- Wipes the floor under a robot vacuum; the owner takes it off and washes it.
- Two pads turn side by side in opposite directions, on axes 124 mm apart, and no dry streak may remain between them.
- Each pad hangs under a stiff disc, 116 mm across, by a ring of hook tape from 82 to 114 mm in diameter.
- A hub of 27.4 mm diameter passes through the pad and reaches 2 mm below the tape. It must not touch the floor.
- Water comes through the disc, 25 to 39 mm from the axis.
- Pressed down with about 4 N, at 180 rpm.
- 120,000 a year for new robots.

No dry streak means that the pads have to meet. At 128 mm across they overlap by 4 mm, which soft pile gives way to. The rim also extends 6 mm past the hard disc, so the disc's edge doesn't strike furniture first.

The pad is 3 mm thick. With the hub 2 mm below the tape, that leaves 1 mm between hub and floor. The hole is 27 mm, slightly smaller than the hub, so the pad centres itself when it is pressed on.

Microfibre pile on a loop backing does both jobs: the pile holds water and dirt, and the backing grips the hook tape without any sewn-on part. Water enters from above, inside the tape's ring, and spreads outward as the pad turns.

A plain ring is cut from the roll with one steel-rule die. It has no left or right, so the owner can't mix the pads up.

CAD program (CadQuery, mm):

```python
"""Mop pad."""

import cadquery as cq

PAD_D = 128
PAD_HOLE = 27
PAD_T = 3

result = cq.Workplane("XY").circle(PAD_D / 2).circle(PAD_HOLE / 2).extrude(PAD_T)
```
